- Closes the upper part of a window in the rear of a robot arm's base, and carries a circuit board that must come out with it, so that cells and plugs are handled in the open.
- Datum: the board's centre, on the window's centreline; y across, z up.
- Board: 80 × 60 mm, with four fixing holes at (±16, ±25), its back 3 mm inside the base's flat rear face.
- Window: 86 mm wide, its top edge at z = 32.5.
- Base: four M4 threads at y = ±48.5, z = −19.5 and 24.5. The flat face around them is 110 mm wide and ends at z = 43.
- Below, a 3 mm thick panel closes the rest of the window; its top edge is at z = −32.5, and the two should look like one surface.
- Earth: the screens of the encoder cables end on the board and are earthed on the base through its fixings and this cover, which must therefore conduct.
- Load: a hand pulling plugs off the board. Indoors, dry.
- 1,000 a year.

This is a flat lid that doubles as the board's tray, so one laser-cut plate of DC01 steel does both. It is 3 mm thick, level with the panel below.

The plate measures 106 × 71 mm with 4 mm corners. It laps the window by 10 mm at each side and 7 mm at the top, and leaves a 1 mm gap to the lower panel, so either can be removed alone.

Four 4.5 mm holes take the M4 screws. Four 4.2 mm holes at (±16, ±25) take press-in standoffs, 6 mm long with 3 mm of that in the sheet, which leave no screw heads outside and stay on the cover when the board is changed. Those four are reamed after cutting, because the standoffs' grip depends on the hole. Zinc plating protects the steel and, unlike paint, lets the standoffs earth the screens on the base.

The part in CadQuery (millimetres):

```python
"""Battery cover. Brings the board out with it: cells and encoder plugs are handled in the open

Here x runs across and y up from the base's underside, so the board's centre is at (0, 133.5); z = 0 is the inner face.
"""

import cadquery as cq

CLEAR = {2.5: 2.9, 3: 3.4, 4: 4.5, 5: 5.5, 6: 6.6, 8: 9}
STANDOFF_D = 4.2


def both_sides(*points):
    return [(x, side * y) for x, y in points for side in (-1, 1)]


PANEL_T = 3
PANEL_W = 106
LID_Z = (102, 173)
LID_SCREWS = [(side * 48.5, z) for z in (114, 158) for side in (-1, 1)]
BOARD_Z = 133.5
BOARD_HOLES = both_sides((-16, 25), (16, 25))


def battery_cover_blank():
    return (
        cq.Workplane("XY", origin=(0, sum(LID_Z) / 2, 0))
        .rect(PANEL_W, LID_Z[1] - LID_Z[0])
        .extrude(PANEL_T)
        .edges("|Z")
        .fillet(4)
        .faces(">Z")
        .workplane(origin=(0, 0, 0))
        .pushPoints(LID_SCREWS)
        .hole(CLEAR[4])
    )


cover = (
    battery_cover_blank()
    .faces(">Z")
    .workplane(origin=(0, BOARD_Z, 0))
    .pushPoints(BOARD_HOLES)
    .hole(STANDOFF_D)
)

result = cover
```
